An antenna head stands on the plastic cover of an underwater vehicle, and something has to back the cover from inside so that it doesn't tear out. That is your piece; ten a year.

Take the antenna's upright axis as datum. The cover is 5.8 mm thick. Its inner face is part of a cylinder of radius 1,694 mm lying fore and aft, whose crown line is 251 mm to one side and 18.7 mm higher. On top, a 48 mm round foot carries the antenna. Two M4 threads in the antenna's base, 18 mm ahead of the axis and 18 behind, open downward 37.5 mm above the inner face at the axis. A lead with its plug, 22 mm across, passes along the axis.

The antenna's top is 120 mm over the cover, and a hand may push it sideways there with 150 N. Sea water surrounds everything, down to 500 m.

A 150 N push at 120 mm tips the antenna with 18 N m. A push athwart is the worst: both screws then stand only the foot's radius from the rim that it heels on, and pull 18 / 0.024 = 750 N together. They draw the piece against the cover with that force, whatever its width. If the piece were no wider than the 48 mm foot, the cover would have to hold it along an edge of 151 mm. At 110 mm diameter the edge is 346 mm long.

The cover slopes about 8.5 degrees here, while the screws stand upright. So the top follows the cover's curve and the underside is level, which gives both screw heads a square seat. The disc is 14.5 mm thick on the axis, about 5 at the low edge and 22 at the high one.

That wedge with a curved top would need several set-ups to mill. Ten a year in sintered PA12 need no tool, and nylon stands sea water. The holes are 25 mm for the lead's plug and 4.5 mm for the screws, which run up through cover and foot into the antenna.

The model, in build123d:

```python
"""Mast backing. It is drawn in the vehicle's place: x to port, y aft, z up. The antenna's axis stands at MAST, and meets the cover's inner face at z = 539.5."""

import math
from functools import cache
from typing import NamedTuple
from build123d import *

HALF, SPLIT, DECK, KEEL = 500, 365, 564, 100
CROWN_R, BELLY_R, SIDE_R, SHOULDER_R = 1700, 850, 1200, 70
WALL = 5.8
TAPER = 1700
TRANSOM = 2235
RISE_R = 3180  # the belly rises on this arc aft of TAPER
MAST = (-251, 1654)
MAST_TOP = 577
MAST_SCREW = 18
MAST_BACKING = (110, 525)  # diameter, underside
LEAD_HOLE = 25
CLEAR = {3: 3.4, 4: 4.5, 5: 5.5, 6: 6.6, 8: 9, 10: 11, 24: 26}
SIDES = (1, -1)
STANDING = (Align.CENTER, Align.CENTER, Align.MIN)
PORT, AFT, UP = Vector(1, 0, 0), Vector(0, 1, 0), Vector(0, 0, 1)


def sin(degrees):
    return math.sin(math.radians(degrees))


def cos(degrees):
    return math.cos(math.radians(degrees))


def seat(at, out, across=None):
    """A place on a face: z points out of it."""
    return Plane(Vector(at), x_dir=across, z_dir=Vector(out)).location


class Bore(NamedTuple):
    kind: str
    at: Location
    size: float
    depth: float
    lead: float  # how far it starts above its seat, on a sloping face
    threaded: float = 0


HOLE_TABLE = []  # the holes of the pieces built so far, as a drawing lists them


def holes(places, entry, *profile):
    HOLE_TABLE.extend(Bore(entry[0], at, *entry[1:]) for at in places)
    tool = Solid.revolve(Face(Wire.make_polygon([(0, d / 2, z) for d, z in profile])), 360, Axis.Z)
    with Locations(*places):
        add(tool, mode=Mode.SUBTRACT)


def drill(places, d, depth, lead=0, kind="drill"):
    holes(places, (kind, d, depth, lead), (0, lead), (d, lead), (d, -depth), (0, -depth))


def crossing(a, ra, b, rb):
    """Where two circles cross, to port."""
    way = (b - a).normalized()
    along = (ra**2 - rb**2 + (b - a).length ** 2) / (2 * (b - a).length)
    return max((a + way * along + way.cross(UP) * side * math.sqrt(ra**2 - along**2) for side in SIDES), key=lambda p: p.X)


@cache
def girth():
    """The port half of the midship section, keel to deck: centre, radius and the slope of the normal where each arc ends."""
    belly, side, crown = Vector(0, KEEL + BELLY_R), Vector(HALF - SIDE_R, SPLIT), Vector(0, DECK - CROWN_R)
    bilge = crossing(belly, BELLY_R - SHOULDER_R, side, SIDE_R - SHOULDER_R)
    shoulder = crossing(crown, CROWN_R - SHOULDER_R, side, SIDE_R - SHOULDER_R)
    slope = lambda a, b: math.degrees(math.atan2(b.Y - a.Y, b.X - a.X))
    return [(belly, BELLY_R, slope(belly, bilge)), (bilge, SHOULDER_R, slope(side, bilge)), (side, SIDE_R, slope(side, shoulder)),
            (shoulder, SHOULDER_R, slope(crown, shoulder)), (crown, CROWN_R, 90)]


def knuckles(start, end):
    """The turns at which one arc of the section gives way to the next. 0 is the port side, 90 the deck."""
    port = [arc[2] for arc in girth()[:-1]]
    return [start, *sorted(t for k in port for t in (k, 180 - k, 360 + k, -180 - k) if start < t < end), end]


def hull_point(turn, y, inset=0):
    centre, radius, _ = next(arc for arc in girth() if math.degrees(math.asin(sin(turn))) <= arc[2])
    x, z = math.copysign(1, cos(turn)) * centre.X + (radius - inset) * cos(turn), centre.Y + (radius - inset) * sin(turn)
    if y > TAPER and sin(turn) < -1e-9:
        z = KEEL + RISE_R - math.sqrt((KEEL + RISE_R - z) ** 2 - (y - TAPER) ** 2)
    return Vector(x, y, z)


def hull_arcs(start, end, y, inset=0):
    turns, arcs = knuckles(start, end), []
    for a, b in zip(turns, turns[1:]):
        first, middle, last = (hull_point(t, y, inset) for t in (a, (a + b) / 2, b))
        arcs.append(Edge.make_line(first, last) if y > TAPER and sin(a) * sin(b) < 0 else Edge.make_three_point_arc(first, middle, last))
    return arcs


def swept(face, top):
    """A half section carried along the hull. The belly runs straight as far as TAPER, then on its arc."""
    if top:
        return Solid.extrude(Pos(0, -TAPER, 0) * face, AFT * (TRANSOM + 100))
    axis = Axis((0, TAPER, KEEL + RISE_R), PORT)
    return Solid.extrude(face, AFT * -TAPER).fuse(Solid.make_loft([face.outer_wire().rotate(axis, turn) for turn in (0, 3, 6, 9, 12)]))


@cache
def hull_room(top, inset):
    start, end = (0, 180) if top else (-180, 0)
    a, b = hull_point(start, TAPER, inset), hull_point(end, TAPER, inset)
    back = UP * (-250 if top else 250)
    return swept(Face(Wire(hull_arcs(start, end, TAPER, inset) + list(Wire.make_polygon([a, a + back, b + back, b], close=False).edges()))), top)


def mast_screws():
    """They run up through backing, cover and foot into the antenna."""
    return [seat((MAST[0], MAST[1] + side * MAST_SCREW, MAST_BACKING[1]), -UP) for side in SIDES]


@cache
def make_mast_backing():
    d, under = MAST_BACKING
    with BuildPart() as backing:
        with Locations((*MAST, under)):
            Cylinder(d / 2, 50, align=STANDING)
        add(hull_room(True, WALL), mode=Mode.INTERSECT)
        drill([Pos(*MAST, MAST_TOP)], LEAD_HOLE, 60)
        drill(mast_screws(), CLEAR[4], 60)
    return backing.part


result = make_mast_backing()
```
